The fork holds a tilting ultrasonic probe cup on a drone's arm and lets it give 5 mm when pressed on a wall. Datum is the cup's pivot axis and middle plane: u back along the travel, v up, x across, in mm.

- Cup: 25 wide over its pivots, on M2.5 screws with plain shanks that thread into the cup. Its rear swings within radius 16.4 over a width of 21. Its stop pegs need a prong 7 high on the far side, leaning 21° down from u.
- Guide rail, 22 × 5: centre (23.5, -24), seat at x = -12, M2 screws 15 apart. Its block, 16 long and 12 wide with its centre at (26, -24), stands on the arm's face at x = -6.
- Contact spring, 5 across: seat at u = 17.5, v = -13, x = 0, up to 5 N.
- Fixed 3 mm stop pin: (41, -24), from x = -3 to -11.
- Tilt spring anchor, M2: (15.7, -18.8), face at x = 6.5.

A knock can put 20 N sideways on the cup. Rust falls from above. Yearly need: 60.

The prongs lean 21° from the rail seat, and the spring seat and anchor sit beside it. Printed in PA12 they are one piece and need no alignment.

The prongs stand 25.6 mm apart, 0.3 mm clear of the cup on each side, and are 3.2 mm thick. If one prong takes the whole knock, 20 N × 8 mm on a 7 × 3.2 mm section gives about 13 MPa. They widen with 3 mm blends into the block behind. A throat of 17 mm radius in that block lets the cup's rear swing.

- The tail is a flat seat for the rail, with two M2 inserts.
- A hook behind the stop pin holds the fork at rest. After 5 mm the rail's end meets the same pin, so one pin limits both ways.
- A thin roof over the rail keeps falling rust off the balls.
- The spring sits on a 3.5 mm peg in the middle plane, as the probe's push is, so it does not twist the fork sideways.
- The anchor's lug starts at x = 2, where the spring reaches 2.5. Left whole, it would stand up to 1 mm above the spring's seat and foul the end coil by 0.5 mm. Beside the spring it is therefore cut down to the seat, u = 17.5, as far as x = 3, which leaves the coil 0.5 mm of room.

The part in FreeCAD (millimetres):

```python
"""Probe fork, about the cup's pivot axis and middle plane. X runs back along the prongs, 21° below the brief's u; Z is the brief's x.
GIMBAL (the pivot) and ANCHOR are given as (back, up) in the arm's side view, where u rises by 11°.
"""

import math
import FreeCAD as App
import Part
from FreeCAD import Vector


def polar(radius, angle, about=(0, 0)):
    return (about[0] + radius * math.cos(math.radians(angle)), about[1] + radius * math.sin(math.radians(angle)))


def turned(point, angle, about=(0, 0)):
    """A point of a frame that stands at about and is turned by angle."""
    return polar(point[1], angle + 90, polar(point[0], angle, about))


def seen_from(origin, point):
    return (point[0] - origin[0], point[1] - origin[1])


INSERT_D = {2: 3, 2.5: 3.5, 3: 4}
LEAD_IN, PRINT_GAP = 0.3, 0.3
PLATE_T = 3
PLATE_FAR = -PLATE_T / 2
SWING = (-11, 38)
STOP_D = 3
ROCKER_NEAR = PLATE_FAR - 1.5
ROCKER_FAR = ROCKER_NEAR - PLATE_T
PROBE_GUIDE = dict(rail=(22, 5, 3.6), screws=2, head=(3.6, 0.8), block=(16, 12, 6), holes=[(0, -4), (0, 4)], tapped=1.5)
RAIL_PITCH = 15


def rail_holes(guide, about=(0, 0)):
    return [(about[0] + (k - (guide["screws"] - 1) / 2) * RAIL_PITCH, about[1]) for k in range(guide["screws"])]


GIMBAL = (-1.5, 42.5)
CUP_R = 10.5
TRUNNION_HALF = 12.5
PIN_D = 2.5
FORK_ANGLE, FORK_HALF, PRONG_H, FORK_FRONT, FORK_BACK, FORK_H, FORK_CORNER, THROAT_R, PRONG_BLEND = -10, 16, 7, 11, 20, 21, 5, 17, 3
ANCHOR = (17.5, 27)
ANCHOR_LUG = (2, 6.5)
SLIDE_ANGLE = -SWING[0]
GIVE = 5
PROBE_BLOCK_AT = (26, -24)
PROBE_RAIL_AT = (23.5, -24)
FORK_STOP = (PROBE_RAIL_AT[0] + PROBE_GUIDE["rail"][0] / 2 + GIVE + STOP_D / 2, PROBE_RAIL_AT[1])
TAIL_X, TAIL_END, TAIL_HALF, ROOF_T = ROCKER_FAR - PROBE_GUIDE["block"][2], FORK_STOP[0] + STOP_D / 2 + 2.5, 3.8, 1.2
SPRING_V, SPRING_SEATS, SPRING_PEG, SPRING_PEG_D, SEAT_HALF = -13, (17.5, 32.5), 4, 3.5, 3.2
SPRING_ROOM = 3  # from the contact spring's axis to the anchor's lug
X_AXIS, Z_AXIS = Vector(1, 0, 0), Vector(0, 0, 1)


def rounded_outline(corners, z):
    """A polygon with its own radius at each corner."""
    points = [Vector(x, y, z) for x, y, _ in corners]
    arcs = []
    for i, corner in enumerate(points):
        radius = corners[i][2]
        before = (points[i - 1] - corner).normalize()
        after = (points[(i + 1) % len(points)] - corner).normalize()
        half = before.getAngle(after) / 2
        reach = radius / math.tan(half)
        middle = corner + (before + after).normalize() * (radius / math.sin(half) - radius)
        arcs.append((corner + before * reach, middle, corner + after * reach))
    edges = []
    for i, arc in enumerate(arcs):
        edges.append(Part.Arc(*arc).toShape())
        edges.append(Part.LineSegment(arc[2], arcs[(i + 1) % len(arcs)][0]).toShape())
    return Part.Face(Part.Wire(edges))


def slot(start, end, width, z):
    """A slot between the centres of its two round ends."""
    a, b = Vector(start[0], start[1], z), Vector(end[0], end[1], z)
    along = (b - a).normalize() * (width / 2)
    across = Vector(-along.y, along.x, 0)
    return Part.Face(Part.Wire([
        Part.Arc(a + across, a - along, a - across).toShape(),
        Part.LineSegment(a - across, b - across).toShape(),
        Part.Arc(b - across, b + along, b + across).toShape(),
        Part.LineSegment(b + across, a + across).toShape(),
    ]))


def in_fork(point):
    return turned(seen_from(GIMBAL, point), -FORK_ANGLE)


def from_slide(shape):
    """A shape of the guide's frame, turned into the fork's."""
    return shape.rotated(Vector(0, 0, 0), Z_AXIS, SLIDE_ANGLE - FORK_ANGLE)


def fork_tail():
    """Along the guide: the seat of the rail with its dust roof, the hook behind the stop pin, and the seat of the contact spring."""
    low, high, front = PROBE_RAIL_AT[1] - TAIL_HALF, PROBE_RAIL_AT[1] + TAIL_HALF, PROBE_RAIL_AT[0] - PROBE_GUIDE["rail"][0] / 2
    roof, roof_end = PROBE_BLOCK_AT[1] + PROBE_GUIDE["block"][1] / 2 + 0.5, PROBE_BLOCK_AT[0] + PROBE_GUIDE["block"][0] / 2 + 1
    outline = rounded_outline([(9.5, -8, 1), (front, low, 3), (TAIL_END, low, 1), (TAIL_END, high, 1), (roof_end, roof + ROOF_T + 0.5, 1), (18, -3, 1)], -FORK_HALF)
    tail = outline.extrude(Vector(0, 0, TAIL_X + FORK_HALF))
    for x, y in rail_holes(PROBE_GUIDE, PROBE_RAIL_AT):
        tail = tail.cut(Part.makeCylinder(INSERT_D[2] / 2, TAIL_X + FORK_HALF + 2, Vector(x, y, -FORK_HALF - 1)))
    dust_roof = Part.makeBox(roof_end - front, ROOF_T, ROCKER_FAR - 0.5 - TAIL_X, Vector(front, roof, TAIL_X))
    hook_t = TAIL_END - FORK_STOP[0] - STOP_D / 2
    hook = Part.makeBox(hook_t, 2 * TAIL_HALF - 2, 4.5, Vector(TAIL_END - hook_t, PROBE_RAIL_AT[1] - TAIL_HALF + 1, TAIL_X))
    tail = tail.multiFuse([dust_roof, hook]).removeSplitter()

    seat = Part.makeCylinder(SEAT_HALF, 3.5, Vector(SPRING_SEATS[0] - 3.5, SPRING_V, 0), X_AXIS)
    peg = Part.makeCone(SPRING_PEG_D / 2, SPRING_PEG_D / 2 - LEAD_IN, SPRING_PEG, Vector(SPRING_SEATS[0], SPRING_V, 0), X_AXIS)
    return [tail, seat.fuse(peg)]


inner = TRUNNION_HALF + PRINT_GAP
prongs = []
for z in (inner, -FORK_HALF):
    prong = slot((0, 0), (FORK_FRONT + 2, 0), PRONG_H, z).extrude(Vector(0, 0, FORK_HALF - inner))
    rim = [e for e in prong.Edges if abs(abs(e.CenterOfMass.z) - FORK_HALF) < 0.01]
    prongs.append(prong.makeFillet(1, rim))

y, z, c = FORK_H / 2, FORK_HALF, FORK_CORNER
back = [(-y + c, -z), (y - c, -z), (y, -z + c), (y, z - c), (y - c, z), (-y + c, z), (-y, z - c), (-y, -z + c)]
back = [Vector(FORK_FRONT, *p) for p in back]
block = Part.Face(Part.makePolygon(back + back[:1])).extrude(Vector(FORK_BACK - FORK_FRONT, 0, 0))

# the prongs blend into the block
blends = []
tip, near, far = FORK_FRONT - PRONG_BLEND, PRONG_H / 2, PRONG_H / 2 + PRONG_BLEND
mid_x = tip + PRONG_BLEND * math.sqrt(0.5)
mid_y = far - PRONG_BLEND * math.sqrt(0.5)
for z in (inner, 1 - FORK_HALF):
    blend = Part.Wire([
        Part.Arc(Vector(tip, -near, z), Vector(mid_x, -mid_y, z), Vector(FORK_FRONT, -far, z)).toShape(),
        Part.LineSegment(Vector(FORK_FRONT, -far, z), Vector(FORK_FRONT, far, z)).toShape(),
        Part.Arc(Vector(FORK_FRONT, far, z), Vector(mid_x, mid_y, z), Vector(tip, near, z)).toShape(),
        Part.LineSegment(Vector(tip, near, z), Vector(tip, -near, z)).toShape(),
    ])
    blends.append(Part.Face(blend).extrude(Vector(0, 0, FORK_HALF - 1 - inner)))

fork = block.multiFuse(prongs + blends).removeSplitter()
fork = fork.cut(Part.makeCylinder(THROAT_R, 2 * CUP_R + 1, Vector(0, 0, -CUP_R - 0.5)))
# for the pivot screws' plain shanks
fork = fork.cut(Part.makeCylinder((PIN_D + PRINT_GAP) / 2, 2 * FORK_HALF + 2, Vector(0, 0, -FORK_HALF - 1)))
fork = fork.removeSplitter()

# lug for the tilt spring's anchor
anchor = in_fork(ANCHOR)
lug_h = ANCHOR_LUG[1] - ANCHOR_LUG[0]
lug = slot(in_fork((ANCHOR[0] - 1, ANCHOR[1] + 4)), anchor, 6, ANCHOR_LUG[0]).extrude(Vector(0, 0, lug_h))
lug = lug.cut(Part.makeCylinder(INSERT_D[2] / 2, lug_h + 2, Vector(anchor[0], anchor[1], ANCHOR_LUG[0] - 1)))
fork = fork.multiFuse([from_slide(s) for s in fork_tail()] + [lug]).removeSplitter()

# beside the contact spring the lug is cut down to the spring's seat
room = Part.makeBox(2, 5, SPRING_ROOM - ANCHOR_LUG[0], Vector(SPRING_SEATS[0], SPRING_V - SPRING_ROOM, ANCHOR_LUG[0]))
fork = fork.cut(from_slide(room))

result = fork.removeSplitter()
Part.show(result)
```
